This bar pulls the clamping mandrel of a hand-held drill, and stops the drill's sliding carriage from turning. Distances run back from the collet's rear face at rest.

- The bar returns the 9.9 mm collet flange. A spring, 7 mm outside and 15 mm long, sits between them on the axis.
- Mandrel: 5 mm stem, shoulder at 15 mm, M4 thread from 16.2 to 21 mm.
- Guides: 10 mm bore in the foot, up to 13.5 mm; 10 mm bush in the frame, 27.5 to 37.5 mm; 8 mm bush on the carriage, 70.5 to 76.5 mm.
- Lift finger: 7.98 mm bore, 41 to 51 mm, with an upright 3 mm cross hole at 46 mm. It pulls with 90 N, 35.4 mm off the axis.
- The bar draws back 8.7 mm in the carriage, which itself feeds back up to 13.7 mm. A pocket in the frame ends at 98.5 mm.
- It is fitted from the front. 1,000 a year.

Three guides and an off-centre pull make this a ground shaft first and a tie rod second. It is turned from alloy steel and ground to 9.96 and 7.96 mm, 0.04 mm under its guides. The thin end leads, so the bar goes in from the front through frame, finger and rear bush.

The thick part is 41 mm long. Its shoulder takes the push of the finger's hub on the return, and it still fills the frame's bush when fully fed and drawn. Its front end then still has 4.8 mm in the foot. At 75.5 mm overall, the tail stops 0.6 mm short of the pocket's floor.

The front is bored 7.4 mm wide and 15 mm deep. That houses the spring and gives the mandrel's shoulder a seat, with the M4 thread beyond.

The cross hole for the finger's pin is the critical section. If the bar took the whole offset moment, 90 × 35.4 / 45 mm³ would be 71 MPa.

CAD program (build123d, mm):

```python
"""Draw bar."""

from build123d import *

CUT = Mode.SUBTRACT


def steps(*parts, start=0):
    """A turned outline (z, diameter) from steps (diameter, length) and cones (from, to, length)."""
    points = []
    for *sizes, length in parts:
        points += [(start, sizes[0]), (start := round(start + length, 3), sizes[-1])]
    return list(dict.fromkeys(points))


PLAY = 0.04
DRAW_BAR = steps((9.4, 10 - PLAY, 0.3), (10 - PLAY, 40.7), (8 - PLAY, 34), (8 - PLAY, 7, 0.5))
SLEEVE_BORE = 7.4
SLEEVE_L = 15
DRAW_BAR_TAP = 7.5
HUB_R = 6.5
HUB_L = 10
HUB_PIN = 3


def half(outside, inside=()):
    """The half section of a turned piece."""
    inside = inside or [(outside[0][0], 0)]
    if inside[0][0] > outside[0][0]:
        inside = [(outside[0][0], 0), (inside[0][0], 0), *inside]
    if inside[-1][0] < outside[-1][0]:
        inside = [*inside, (inside[-1][0], 0), (outside[-1][0], 0)]
    return Face(Wire.make_polygon([(d / 2, 0, z) for z, d in dict.fromkeys([*outside, *inside[::-1]])]))


def turned(outside, inside=()):
    with BuildPart() as piece:
        revolve(half(outside, inside), Axis.Z)
    return piece.part


def tapped(d, pitch, depth, start=0):
    """A blind tapped hole, with the core hole that runs on under it."""
    return steps((d, depth), (round(d - pitch, 1), round(2.5 * pitch, 1)), start=start)


def bores(outline, places, plane=Plane.XY):
    """Cuts a stepped hole at each place of the plane, along its normal."""
    with Locations(*[plane.location * Pos(place) for place in places]):
        add(turned(outline), mode=CUT)


DRAW_BAR_PIN = DRAW_BAR[2][0] + HUB_L / 2

with BuildPart() as bar:
    revolve(half(DRAW_BAR, steps((SLEEVE_BORE, SLEEVE_L)) + tapped(4, 0.7, DRAW_BAR_TAP, SLEEVE_L)), Axis.Z)
    bores(steps((HUB_PIN, 2 * HUB_R), start=-HUB_R), [(0, DRAW_BAR_PIN)], Plane.XZ)

result = bar.part
```
